A small crank stops at its top and bottom positions when a cam on it works a microswitch. The switch needs a carrier that can be set, because its operating point varies by 1.2 mm either way.

Datum: the crank's axis, on the flat steel back plate behind it; x across, z up.

- The back plate has M4 threads at x ±34, z 59.5. It is flat to x ±42 and up to z 74.
- The switch is held by two M3 screws at (-24.6, 45.2) and (-2.4, 55.5). Behind them the back plate has 7 mm clearance holes.
- The cam has a radius of 36 mm and turns 1 mm in front of the back plate.
- Setting is up and down only. The switch must not tilt.
- Load: a few newtons from the switch's roller.
- 240 a year.

Since the operating point can be 1.2 mm out, I allow 1.5 mm each way. Two upright slots, 4.5 mm wide, run on the M4 screws. They let the plate move up and down, but being side by side they don't hold the switch level: with 3 mm of travel and 0.5 mm of play, one end could stand 3.5 mm higher than the other, which over 68 mm is a tilt of 3°. So the plate has a third upright slot, 3.1 mm wide and 23 mm long, at x 20 from z 42.5 to 65.5. This runs on two 3 × 8 mm pins, which I ask of the back plate's designer: pressed in at x 20, z 46 and 62, flush with its rear. Their 0.1 mm of play over 16 mm leaves a tilt of 0.4°.

The switch's screws need thread and there is no room for nuts behind, so the carrier is 3 mm S235 with two tapped M3 holes. Their tips can move with the plate inside the 7 mm clearance holes.

Its lower edge is at z 39.5. Fully lowered, that still leaves 2 mm to the cam, which turns in the same layer. The plate is 82 × 29 mm and stays on the flat of the back plate at both ends of the setting. It is laser-cut, with the threads drilled and tapped afterwards.

CAD program (CadQuery, mm):

```python
"""Cam plate. Carries the cam switch, and sets it up or down.

Drawn flat: x across, y up from the floor, with the crank's axis at (0, 97.5). The face at z = 3 lies on the back plate.
"""

import cadquery as cq

PLATE_T = 3
STROKE = 50
CUSHION = 6
BLOCK_Z = 40
BLOCK_T = 20
THROW, ROLLER_D = (STROKE + CUSHION) / 2, 19
CRANK_Z = BLOCK_Z + BLOCK_T + ROLLER_D / 2 + THROW
CRANK_TIP = 8
CAM_R = THROW + CRANK_TIP
SWITCH_HOLES = [(-11.1, 5.15), (11.1, -5.15)]
CAM_SWITCH = (-13.5, CRANK_Z + CAM_R + 14.33)
CAM_PLATE = (-41, 137, 41, 166)
CAM_PLATE_SCREW = (34, 157)
CAM_SETTING = 1.5
CAM_GUIDE_AT, CAM_GUIDE = (20, 151.5), (23, 3.1)  # upright slot on two 3 mm pins of the back plate, which keep the switch level
CLEAR = {3: 3.4, 4: 4.5, 5: 5.5, 6: 6.6, 8: 9}  # ISO 273, medium


def mirrored(*half):
    """The corners of a symmetric outline, from those of its right half."""
    return [*half, *[(-x, *rest) for x, *rest in reversed(half)]]


CAM_SCREWS = [(CAM_SWITCH[0] + x, CAM_SWITCH[1] - y) for x, y in SWITCH_HOLES]

x0, y0, x1, y1 = CAM_PLATE

plate = (
    cq.Workplane("XY")
    .moveTo((x0 + x1) / 2, (y0 + y1) / 2)
    .rect(x1 - x0, y1 - y0)
    .extrude(PLATE_T)
    .edges("|Z")
    .fillet(3)
)

plate = (
    plate.pushPoints(mirrored(CAM_PLATE_SCREW))
    .slot2D(2 * CAM_SETTING + CLEAR[4], CLEAR[4], 90)
    .cutBlind(PLATE_T)
    .pushPoints([CAM_GUIDE_AT])
    .slot2D(*CAM_GUIDE, 90)
    .cutBlind(PLATE_T)
    .pushPoints(CAM_SCREWS)
    .circle(3 / 2)
    .cutBlind(PLATE_T)
)

result = plate
```
